The spray tank of a drone needs a closure that a farmer can open with wet gloves.

It screws on a plastic neck with an M126 x 3 outside thread, 17 mm long. A foam ring, 114 mm inside, 127 mm outside and 4 mm thick, seals on the neck's rim. It should be pressed to 2.5 mm and stay in the closure when that comes off. A strainer's rim, 108 mm across and 2.4 mm thick, lies on the neck inside the foam. A small rubber valve that snaps into a 5 mm hole lets air in and out, so pressure stays below 0.03 bar.

It meets pesticides, fertiliser and sun. The moulds available can't unscrew a thread. We need 600 a year.

Polypropylene stands up to the chemicals and moulds cheaply. Plain polypropylene turns brittle in the sun and would crack, so the cap must be moulded from a UV-stabilised grade. The mould can't unscrew, so the cap is moulded with a plain bore and the M126 x 3 thread is turned afterwards. At 600 a year that second step costs less than a special mould.

The cap is 138 mm across and 24 mm high, with a 2.5 mm roof. Thirty-six ribs round the outside give a wet glove its grip.

The roof sits 2.5 mm above the neck's rim when the cap is home, which sets the foam's squeeze. If the cap is turned harder, the roof meets the strainer's 2.4 mm rim after another 0.1 mm and stops there. The foam's 127 mm outside is larger than the thread's inner diameter of 122.7 mm, so it springs in behind the thread and stays there. The lathe leaves 0.4 mm uncut under the roof.

The middle of the roof is a dish 92 mm across and 4 mm deep, with the valve's 5 mm hole at its centre.

The model, in CadQuery:

```python
"""Filler cap."""

import cadquery as cq

NECK_D = 126
NECK_MINOR = 122.7
CAP_D, CAP_H, CAP_WALL, CAP_DISH_D, CAP_DISH, CAP_RIBS, VENT_D = 138, 24, 2.5, 92, 4, 36, 5
CAP_LAND = 0.4
GASKET_FITTED = 2.5


def tube(d, wall, length):
    return cq.Workplane("XY").circle(d / 2).circle(d / 2 - wall).extrude(length)


def cap_moulding():
    """The filler cap before its thread is cut; z = 0 is the top of the neck ring."""
    r, dish, top = CAP_D / 2, CAP_DISH_D / 2, GASKET_FITTED + CAP_WALL
    foot, bore = top - CAP_H, NECK_D / 2
    cap = (
        cq.Workplane("XZ")
        .polyline([
            (VENT_D / 2, top - CAP_DISH),
            (dish - 2, top - CAP_DISH),
            (dish + 2, top),
            (bore + 2.2, top),
            (bore + 2.6, foot + 3),
            (r, foot + 3),
            (r, foot),
            (bore + 0.5, foot),
            (NECK_MINOR / 2 + 0.2, foot + 2),
            (NECK_MINOR / 2, GASKET_FITTED),
            (dish + 3, GASKET_FITTED),
            (dish - 1, GASKET_FITTED - CAP_DISH),
            (VENT_D / 2, GASKET_FITTED - CAP_DISH),
        ])
        .close()
        .revolve(360, (0, 0, 0), (0, 1, 0))
        .faces(">Z")
        .edges()
        .fillet(3)
    )
    rib = cq.Solid.makeCone(2.1, 1.6, CAP_H - 6.5)
    ribs = (
        cq.Workplane("XY", origin=(0, 0, foot + 3))
        .polarArray(bore + 2.3, 0, 360, CAP_RIBS)
        .eachpoint(lambda loc: rib.moved(loc), useLocalCoordinates=True)
    )
    return cap.union(ribs)


result = cap_moulding().cut(
    tube(NECK_D, 3, CAP_H).translate((0, 0, GASKET_FITTED - CAP_LAND - CAP_H))
)
```
